A 3.4 kg touch monitor hangs on a bent metal stand that leans back 30° from upright. Its upper two mounting screws are already tight. This part steadies the lower half against visitors' taps.

1. It shares the monitor's two lower M4 screws, 100 mm apart, on the stand's rear face. They lie 136.7 mm above the top of the stand's level foot.
2. That foot runs back to 9 mm behind those screws, measured level.
3. It goes in last, from behind, after the monitor has been pushed forward against a foam seal. The seal's squeeze varies, so the part must allow for a millimetre or so.
4. The monitor's leads pass 93 mm to the right of the middle; keep clear of them.
5. It is hidden, indoors, and fitted with a hand key. Twenty are needed a year.

The load is small: 3.4 kg · 9.81 = 33 N, plus taps. What matters is a direct path from the lower screws to the stand's foot, so I use a strut that is simply set down there.

It is a strip of 3 mm aluminium, laser-cut and bent once by 30°. The short upper flange lies flat on the leaning stand; the leg drops upright for about 125 mm and lands on the foot, in front of its rear edge. At 116 mm wide, the leg would buckle only at about 11 kN, and it leaves 35 mm to the leads.

The two screw holes are slots, 8 x 4.5 mm, running up the slope. With the monitor against its seal, the fitter lets the leg touch down and then clamps the slots. The strip therefore needs no exact length and no shims.

The part in CadQuery (millimetres):

```python
"""Screen prop. Fitted once the housing is on: the glass is pushed against the gasket, the prop set down on the stand's foot, and its slots clamped.

z points up, and z = 0 lies 9 below the top of the stand's foot; the monitor's middle is at x = 0, and its glass faces -y.
"""

import math

import cadquery as cq

CLEAR = {2: 2.4, 2.5: 2.9, 3: 3.4, 4: 4.5, 5: 5.5}
PLATE_T = 4
PLINTH_H = 34
PAD_T = 1
PLATE_TOP = PAD_T + PLATE_T
SCREEN_FOOT_Y, SCREEN_RISE, SCREEN_LEAN = -160, 207, 30
MONITOR_T = 38
MONITOR_FRONT = -6.5
VESA = 100
STAND_T = 4
PROP_T, PROP_W, PROP_TOP, PROP_END, PROP_SLOT = 3, 116, -30, -64, 8


def pair(x, y):
    return [(-x, y), (x, y)]


MONITOR_BACK = MONITOR_FRONT - MONITOR_T
PROP_FACE = MONITOR_BACK - STAND_T

# the prop's leaning outer face, with the screen's middle as its origin
face = (
    cq.Workplane("XY", origin=(0, SCREEN_FOOT_Y, PLINTH_H))
    .transformed(rotate=(90 - SCREEN_LEAN, 0, 0))
    .transformed(offset=(0, SCREEN_RISE, PROP_FACE))
)


def side_view(y, z=0):
    """A point of the leaning face's frame, in the part's y and z."""
    point = face.plane.toWorldCoords((0, y, z))
    return point.y, point.z


PROP_KNEE = side_view(PROP_END)
PROP_FOOT = PLATE_TOP + STAND_T
INNER_KNEE = (
    PROP_KNEE[0] + PROP_T,
    PROP_KNEE[1] - PROP_T * math.tan(math.radians(SCREEN_LEAN / 2)),
)

# bent sheet
prop = (
    cq.Workplane("YZ")
    .polyline(
        [
            side_view(PROP_TOP),
            PROP_KNEE,
            (PROP_KNEE[0], PROP_FOOT),
            (INNER_KNEE[0], PROP_FOOT),
            INNER_KNEE,
            side_view(PROP_TOP, -PROP_T),
        ]
    )
    .close()
    .extrude(PROP_W / 2, both=True)
    .edges(cq.selectors.NearestToPointSelector((0, *PROP_KNEE)))
    .fillet(2 * PROP_T)
    .edges(cq.selectors.NearestToPointSelector((0, *INNER_KNEE)))
    .fillet(PROP_T)
)

# clamping slots
slots = (
    face.pushPoints(pair(VESA / 2, -VESA / 2))
    .slot2D(PROP_SLOT, CLEAR[4], 90)
    .extrude(-PROP_T)
)

result = prop.cut(slots)
```
